- In the drive of an arm's joint, this gear takes the motor's turning through a right angle and halves its speed.
- Datum: the point where the two axes cross; depths run from it along this gear's axis.
- Mating pinion: straight bevel, 9 teeth, module 1.2, 25° pressure angle, hardened. At the heel its teeth stand 1.35 mm above the pitch cone and are 2.09 mm thick on it.
- It sits on a steel hexagon, 6.46 mm across flats and turned to 7.2 mm over its corners, from depth 4.6 to 8.3. A shim supports it at 8.3.
- Directly above the hexagon, from depth 4.6 upward, is a spur pinion 11.5 mm across.
- A large wheel turns above, down to depth 2.9.
- Torque 3.7 N m at 15 rpm, for 200,000 turns between services, in grease.
- 900 a year.

Halving the speed of 9 teeth takes 18, so the pitch diameter is 21.6 mm. At a mean radius of 8.8 mm the teeth carry 3.7 / 0.0088 = 420 N. That calls for hard flanks over a tough core: 16MnCr5, turned, its teeth milled, then case-hardened and lapped with the pinion. No tooth gap is narrower than 1 mm, so an end mill can cut it.

The top stands at depth 3.4, which is 0.5 mm clear of the large wheel. The spur pinion reaches deeper than that, so the middle is hollowed to 13.6 mm at its floor and the pinion's end sits inside. Below this floor the hexagon has 3.7 mm of length to take the torque.

The hexagon's corners are rounded to 0.6 mm, because sharp ones could crack in the quench. A rounding of 0.8 mm wouldn't safely clear the mating part: where its turned corners meet its flats, less than 0.001 mm would be left, against 0.02 mm at the flats. With 0.6 mm, 0.017 mm is left there.

The part in CadQuery (millimetres):

```python
"""Bevel wheel."""

import math
import cadquery as cq


def sin(degrees):
    return math.sin(math.radians(degrees))


def cos(degrees):
    return math.cos(math.radians(degrees))


def tan(degrees):
    return math.tan(math.radians(degrees))


def polar(radius, degrees):
    return radius * cos(degrees), radius * sin(degrees)


WHEEL_Z = (-2.1, 3.2)
WHEEL_HEX_R = 0.6  # clears the turned corners of the hexagon that it sits on
BEVEL_PINION, BEVEL_WHEEL = (9, 1.35, 0.55, 1.2), (18, 0.8, 0.95, 1.65)
BEVEL_MODULE, BEVEL_PRESSURE, BEVEL_BACKLASH = 1.2, 25, 0.05
CONE_LENGTH = BEVEL_MODULE * math.hypot(BEVEL_PINION[0], BEVEL_WHEEL[0]) / 2
GAP_CUTTER = 1  # no gap is narrower than the end mill that cuts it


def cone_angle(gear, rise=0):
    """Half the angle of a bevel gear's cone that stands rise over the pitch cone at the heel."""
    return math.degrees(math.asin(BEVEL_MODULE * gear[0] / 2 / CONE_LENGTH) + math.atan(rise / CONE_LENGTH))


def cone_d(gear, rise, depth):
    """That cone's diameter, at a depth under its apex."""
    return 2 * depth * tan(cone_angle(gear, rise))


APEX_Z = 0.8
LAY_TEETH = (-3.8, WHEEL_Z[1])
LAY_ENDS = (-7.5, 3.45)
LAY_HEX = 6.5
BEVEL_WHEEL_D, BEVEL_TOP, BEVEL_PITCH_Z = BEVEL_MODULE * BEVEL_WHEEL[0], 3.4, BEVEL_MODULE * BEVEL_PINION[0] / 2
BEVEL_WEB, BEVEL_BACK = APEX_Z - LAY_TEETH[0], APEX_Z - LAY_ENDS[0]  # a bevel gear's sizes are depths under its apex
BEVEL_WHEEL_BLANK = [
    (18.7, BEVEL_BACK),
    (BEVEL_WHEEL_D, BEVEL_PITCH_Z),
    (BEVEL_WHEEL_D, BEVEL_WHEEL_D / cone_d(BEVEL_WHEEL, BEVEL_WHEEL[1], 1)),
    (cone_d(BEVEL_WHEEL, BEVEL_WHEEL[1], BEVEL_TOP), BEVEL_TOP),
    (15, BEVEL_TOP),
    (13.6, BEVEL_WEB),
    (0, BEVEL_WEB),
    (0, BEVEL_BACK),
]


def turned(section):
    """A section of diameters and depths, revolved about z."""
    points = [(d / 2, -depth) for d, depth in section]
    return cq.Workplane("XZ").polyline(points).close().revolve(360, (0, 0), (0, 1))


def bevel_flank(gear, rise, depth, side):
    """A point of the spherical involute beside the gap that lies along x, in a plane at a depth under the apex."""
    count, addendum = gear[:2]
    base = math.degrees(math.asin(sin(cone_angle(gear)) * cos(BEVEL_PRESSURE)))
    gap = math.pi * BEVEL_MODULE / 2 - (2 * addendum - BEVEL_PINION[1] - BEVEL_WHEEL[1]) * tan(BEVEL_PRESSURE) + BEVEL_BACKLASH

    def roll(cone):
        return math.acos(cos(cone) / cos(base)) / sin(base) - math.acos(tan(base) / tan(cone))

    half = gap / BEVEL_MODULE / count + roll(cone_angle(gear, rise)) - roll(cone_angle(gear))
    return polar(cone_d(gear, rise, depth) / 2, side * math.degrees(half))


def bevel_gap(gear, depth):
    """That gap's section in the plane."""
    _, addendum, flank, root = gear
    rises = (-flank, 0.3 * addendum - 0.7 * flank, addendum + 0.1)
    left, right = ([bevel_flank(gear, rise, depth, side) for rise in rises] for side in (1, -1))
    return (
        cq.Workplane("XY", origin=(0, 0, -depth))
        .moveTo(*left[2])
        .threePointArc(left[1], left[0])
        .ellipseArc(left[0][0] - cone_d(gear, 0.05 - root, depth) / 2, left[0][1], 90, 270)
        .threePointArc(right[1], right[2])
        .lineTo(1.2 * left[2][0], 0)
        .close()
        .val()
    )


def cut_bevel_teeth(body, gear, toe, heel):
    """Cuts the gaps between two depths under the apex."""
    root = cone_angle(gear, -gear[3])
    flanks = cq.Solid.makeLoft([bevel_gap(gear, toe), bevel_gap(gear, heel)], True)
    slot = (
        cq.Workplane("XY", origin=(toe * tan(root) + GAP_CUTTER, 0, -toe))
        .slot2D(2 * GAP_CUTTER, GAP_CUTTER)
        .val()
    )
    floor = cq.Solid.extrudeLinear(slot, [], cq.Vector(tan(root), 0, -1) * (heel - toe))
    gap = cq.Workplane(obj=flanks).union(cq.Workplane(obj=floor))
    for k in range(gear[0]):
        body = body.cut(gap.rotate((0, 0, 0), (0, 0, 1), 360 * k / gear[0]))
    return body


def wheel_bore(across, depth):
    """A hexagon whose corners are rounded against cracks in the quench."""
    return (
        cq.Workplane("XY")
        .polygon(6, across / cos(30))
        .extrude(-depth)
        .edges("|Z")
        .fillet(WHEEL_HEX_R)
    )


wheel = turned(BEVEL_WHEEL_BLANK).cut(wheel_bore(LAY_HEX, BEVEL_BACK))
wheel = cut_bevel_teeth(wheel, BEVEL_WHEEL, BEVEL_TOP - 0.1, BEVEL_BACK - 1)

result = wheel
```
